- Closes a gripper's air cylinder from below and carries its two jaws. Datum: centre of the joint face, z up.
- Cylinder: 40 mm square, 33 mm bore; M4 threads at x ±12.5, y ±16.5; 3 mm dowel at (17, 11); 34 × 1 O-ring.
- Rod: 7.98 mm, on the axis, with bush 8 × 12 × 6, quad ring of 1.78 mm section and snap-in wiper 8 × 14 × 2.6/5.
- Piston: its 19 mm hub must stop at z 8.4.
- Spring: 26.6 mm outside, 22.2 inside, seated at z -3.
- Jaws: on 6 mm pins along y at x ±15.5, z -16.5; each is 11.9 mm wide with its shims and hangs down. M3 set screws hold the pins.
- Crossbar: 11.75 mm wide, guided against turning.
- Sensor cam: 5 wide, 4.2 high, leaves toward +y; its centre moves from z -10.1 to -14.5.
- Sensor holder: 5.92 mm tongue and M2.5 screw at y 20, z -3.
- Loads: 8 bar; 410 N a pin.
- 1,000 a year.

This is a flange with a fork under it, milled from 7075-T6 bar in three set-ups and hard-anodised. Both cheeks are reamed together, so each pin runs straight.

A 12 mm slot takes the jaws and guides the crossbar with 0.125 mm a side. The bush and wiper are too wide for that slot, so a 13.5 mm round relief runs up both cheeks to let them in.

The boss for bush and quad ring rises inside the spring to z 8.4, where it also stops the piston. This saves height, but leaves 1.5 mm between spring seat and slot. At 8 bar the air alone bends that strip with 0.8 × 12² / (2 × 1.5²) = 26 N/mm².

The 32.93 mm spigot centres the body, and the O-ring lies round its foot. The M4 heads sit in open scallops 4 mm deep. The cam's window is 8.4 × 9.2 mm, which leaves 0.3 mm at each end of its travel. A 6 mm keyway squares the sensor holder.

The part in FreeCAD (millimetres):

```python
"""Body. Origin: the middle of the joint face; the fork hangs below."""

from math import radians, tan

import FreeCAD as App
import Part
from FreeCAD import Vector

PITCH = {2.5: 0.45, 3: 0.5, 4: 0.7, 5: 0.8}
TAP_DRILL = {size: size - pitch for size, pitch in PITCH.items()}
EDGE = 0.3  # broken edges and the mouths of small holes
REAM_STOCK, REAM_RUN = 0.2, 0.6  # a blind dowel hole is drilled so much smaller and deeper
BASE_Z = 98.5
HOUSING, CORNER = 40, 2
CYLINDER_H, FLANGE_H, BODY_H = 20.5, 7, 23.5
FORK_W, FORK_CHAMFER = 25, 1
SLOT_W, SLOT_DEPTH = 12, 19
SCREW_X, SCREW_Y, M4_CLEAR = 12.5, 16.5, 4.5
SCALLOP_W, SCALLOP_DEPTH, SCALLOP_Y = 8, 4, 16.7
PIVOT_X, PIVOT_DROP, PIVOT_D = 15.5, 16.5, 6
SET_SCREW_SINK = 0.6
SIGHT_D, SIGHT_UP = 4, 3.7
SIGHT_SINK, SIGHT_SINK_ANGLE = 0.6, 60
SPARE_X = (-8.7, 5.6)  # two M3 in the back cheek's end stay free for a workpiece stop
SPARE_THREAD, SPARE_DRILL = 4.5, 5.5
CLOCK_D = 3
CLOCK_AT = (17, 11)
CLOCK_IN_BODY = 3
STROKE = 4.4
ROD_HOLE = 8.3
BUSH_BORE = 8
BUSH_SEAT_D = 12
BUSH_L = 6
SPIGOT_D, SPIGOT_H = 32.93, 2.2  # anodising of spigot and bore takes 0.05 of the play
BOSS_D, BOSS_LAND, BOSS_LIP = 19, 0.6, 0.7  # under and over the rod's quad ring
QUAD_GLAND = 1.55
QUAD_GROOVE_W = 2
JOINT_GLAND = 0.8
JOINT_GROOVE_D = 36
RELIEF_D = 13.5  # down both cheeks, so that the bush, the wiper and their seats can be reached
WIPER_D = 14
WIPER_HEEL = 2.6
THROAT_D = 12.4
THROAT_H = 1
SPRING_SEAT_D = 27.6
BODY_SEAT_DEPTH = 3
CAM_T = 4.2
CAM_UP = 4.2
WINDOW_W, WINDOW_R, WINDOW_PLAY = 8.4, 1.6, 0.3
HOLDER_DROP = 3
KEYWAY_W = 6
KEYWAY_DEPTH = 0.6
HOLDER_THREAD = 4.2
HOLDER_DRILL = 4.9
JOINT_Z = BASE_Z - CYLINDER_H
PIVOT_Z = JOINT_Z - PIVOT_DROP
FORK_END_Z = JOINT_Z - BODY_H
SLOT_FLOOR = SLOT_DEPTH - BODY_H
WIPER_BACK = SLOT_FLOOR + THROAT_H + WIPER_HEEL
BUSH_TOP = WIPER_BACK + BUSH_L
ROD_GROOVE_Z = BUSH_TOP + BOSS_LAND
BOSS_H = ROD_GROOVE_Z + QUAD_GROOVE_W + BOSS_LIP
CHEEK_Y = (FORK_W + SLOT_W) / 4
SCREW_PLACES = [(sx * SCREW_X, sy * SCREW_Y) for sx, sy in ((1, 1), (-1, 1), (-1, -1), (1, -1))]
BAR_Z = PIVOT_Z + STROKE / 2
ROD_GROOVE_D = BUSH_BORE + 2 * QUAD_GLAND
CAM_Z = BAR_Z + CAM_UP
WINDOW_H, WINDOW_UP = CAM_T + STROKE + 2 * WINDOW_PLAY, CAM_Z - STROKE / 2 - FORK_END_Z

# The ways that the mouths of the holes face
UP, DOWN, BACK = Vector(0, 0, 1), Vector(0, 0, -1), Vector(0, 1, 0)


def polygon_face(points):
    return Part.Face(Part.makePolygon(points + points[:1]))


def turned(section):
    """The solid of revolution of (radius, z) points about Z."""
    return polygon_face([Vector(r, 0, z) for r, z in section]).revolve(Vector(0, 0, 0), UP, 360)


def chamfered_hole(mouth, facing, diameter, depth, width=EDGE, angle=90):
    """A flat-bottomed hole whose mouth is chamfered by the given width."""
    r, drop = diameter / 2, width / tan(radians(angle / 2))
    hole = turned([(0, width), (r + width, width), (r + width, 0), (r, -drop), (r, -depth), (0, -depth)])
    hole.Placement = App.Placement(mouth, App.Rotation(UP, facing))
    return hole


def dowel_hole(mouth, diameter, depth):
    """A blind hole that is drilled flat, chamfered, and reamed to H7 over the given depth."""
    r, drilled, floor = diameter / 2, (diameter - REAM_STOCK) / 2, -depth - REAM_RUN
    hole = turned([(0, 0), (r + EDGE, 0), (r, -EDGE), (r, -depth), (drilled, -depth), (drilled, floor), (0, floor)])
    return hole.translated(mouth)


def round_boss(diameter, bottom, top):
    """An upright cylinder whose top edge is chamfered."""
    boss = Part.makeCylinder(diameter / 2, top - bottom, Vector(0, 0, bottom))
    return boss.makeChamfer(EDGE, [e for e in boss.Edges if e.CenterOfMass.z > top - 0.01])


def scallop(x, side):
    """A screw head's pocket, open to the front (side -1) or the back (side 1)."""
    r, y, outside, z = SCALLOP_W / 2, side * SCALLOP_Y, side * (SCALLOP_Y + SCALLOP_W), -FLANGE_H
    left, right = Vector(x - r, y, z), Vector(x + r, y, z)
    arc = Part.Arc(left, Vector(x, y - side * r, z), right).toShape()
    sides = Part.makePolygon([right, Vector(x + r, outside, z), Vector(x - r, outside, z), left])
    return Part.Face(Part.Wire([arc] + sides.Edges)).extrude(Vector(0, 0, SCALLOP_DEPTH))


half = HOUSING / 2
fork = polygon_face([
    Vector(x, -FORK_W / 2, z)
    for x, z in (
        (-half, -FLANGE_H),
        (half, -FLANGE_H),
        (half, FORK_CHAMFER - BODY_H),
        (half - FORK_CHAMFER, -BODY_H),
        (FORK_CHAMFER - half, -BODY_H),
        (-half, FORK_CHAMFER - BODY_H),
    )
]).extrude(Vector(0, FORK_W, 0))
# The upright corners and the long edges of the fork's end
fork = fork.makeChamfer(EDGE, [
    e for e in fork.Edges
    if abs(e.CenterOfMass.y) > FORK_W / 2 - 0.01
    and (abs(e.CenterOfMass.x) > half - 0.01 or e.CenterOfMass.z < -BODY_H + 0.01)
])

flange = Part.makeBox(HOUSING, HOUSING, FLANGE_H, Vector(-half, -half, -FLANGE_H))
flange = flange.makeChamfer(CORNER, [e for e in flange.Edges if abs(e.CenterOfMass.z + FLANGE_H / 2) < 0.01])
flange = flange.makeChamfer(EDGE, [e for e in flange.Edges if e.CenterOfMass.z > -0.01])
flange = flange.makeChamfer(EDGE, [
    e for e in flange.Edges
    if e.CenterOfMass.z < -FLANGE_H + 0.01 and abs(e.CenterOfMass.y) > half - CORNER
])
body = flange.fuse(fork).removeSplitter()

# The spigot centres the body in the bore, the dowel clocks it, and the joint's O-ring lies round the spigot.
body = body.cut(Part.makeCylinder(JOINT_GROOVE_D / 2, JOINT_GLAND, Vector(0, 0, -JOINT_GLAND)))
body = body.cut(dowel_hole(Vector(*CLOCK_AT, 0), CLOCK_D, CLOCK_IN_BODY))
body = body.fuse(round_boss(SPIGOT_D, -JOINT_GLAND, SPIGOT_H)).removeSplitter()
body = body.cut(chamfered_hole(Vector(0, 0, SPIGOT_H), UP, SPRING_SEAT_D, SPIGOT_H + BODY_SEAT_DEPTH))

# The boss stands inside the spring. It holds the rod's bush and quad ring, and stops the piston.
body = body.fuse(round_boss(BOSS_D, -BODY_SEAT_DEPTH, BOSS_H)).removeSplitter()
body = body.cut(chamfered_hole(Vector(0, 0, BOSS_H), UP, ROD_HOLE, BODY_H, EDGE / 2))
body = body.cut(Part.makeCylinder(ROD_GROOVE_D / 2, QUAD_GROOVE_W, Vector(0, 0, ROD_GROOVE_Z)))

# Jaw slot, a round relief in each cheek, the wiper's throat and groove, and the bush's seat.
slot = polygon_face([
    Vector(-half, y, z)
    for y, z in (
        (-SLOT_W / 2 - EDGE, -BODY_H),
        (SLOT_W / 2 + EDGE, -BODY_H),
        (SLOT_W / 2, EDGE - BODY_H),
        (SLOT_W / 2, SLOT_FLOOR),
        (-SLOT_W / 2, SLOT_FLOOR),
        (-SLOT_W / 2, EDGE - BODY_H),
    )
]).extrude(Vector(HOUSING, 0, 0))
body = body.cut(slot)
body = body.cut(chamfered_hole(Vector(0, 0, -BODY_H), DOWN, RELIEF_D, SLOT_DEPTH))
body = body.cut(chamfered_hole(Vector(0, 0, SLOT_FLOOR), DOWN, THROAT_D, THROAT_H))
body = body.cut(Part.makeCylinder(WIPER_D / 2, WIPER_HEEL, Vector(0, 0, WIPER_BACK - WIPER_HEEL)))
body = body.cut(chamfered_hole(Vector(0, 0, WIPER_BACK), DOWN, BUSH_SEAT_D, BUSH_L))

# The screw heads lie flush in scallops that are open to the front and the back.
for x in (-SCREW_X, SCREW_X):
    for side in (-1, 1):
        body = body.cut(scallop(x, side))
for x, y in SCREW_PLACES:
    body = body.cut(Part.makeCylinder(M4_CLEAR / 2, FLANGE_H, Vector(x, y, -FLANGE_H)))
for x in (-PIVOT_X, PIVOT_X):
    body = body.cut(chamfered_hole(Vector(x, FORK_W / 2, -PIVOT_DROP), BACK, PIVOT_D, FORK_W))
sight = Vector(0, FORK_W / 2, SIGHT_UP - BODY_H)
body = body.cut(chamfered_hole(sight, BACK, SIGHT_D, FORK_W / 2, SIGHT_SINK, SIGHT_SINK_ANGLE))

# The cam's window, and the keyway and thread for the switch holder.
window = Part.makeBox(WINDOW_W, FORK_W / 2, WINDOW_H, Vector(-WINDOW_W / 2, 0, WINDOW_UP - BODY_H - WINDOW_H / 2))
window = window.makeFillet(WINDOW_R, [e for e in window.Edges if abs(e.CenterOfMass.y - FORK_W / 4) < 0.01])
body = body.cut(window)
keyway_floor = half - KEYWAY_DEPTH
body = body.cut(Part.makeBox(KEYWAY_W, 2 * KEYWAY_DEPTH, 2 * FLANGE_H, Vector(-KEYWAY_W / 2, keyway_floor, -FLANGE_H)))
holder = Vector(0, keyway_floor, -HOLDER_DROP)
body = body.cut(chamfered_hole(holder, BACK, 2.5, HOLDER_THREAD, EDGE / 2))
body = body.cut(Part.makeCylinder(TAP_DRILL[2.5] / 2, HOLDER_DRILL, holder, Vector(0, -1, 0)))
for x in (-PIVOT_X, PIVOT_X):
    body = body.cut(chamfered_hole(Vector(x, -CHEEK_Y, -BODY_H), DOWN, 3, BODY_H - PIVOT_DROP, SET_SCREW_SINK))
for x in SPARE_X:
    spare = Vector(x, CHEEK_Y, -BODY_H)
    body = body.cut(chamfered_hole(spare, DOWN, 3, SPARE_THREAD, SET_SCREW_SINK))
    body = body.cut(Part.makeCylinder(TAP_DRILL[3] / 2, SPARE_DRILL, spare))

result = body.removeSplitter()
Part.show(result)
```
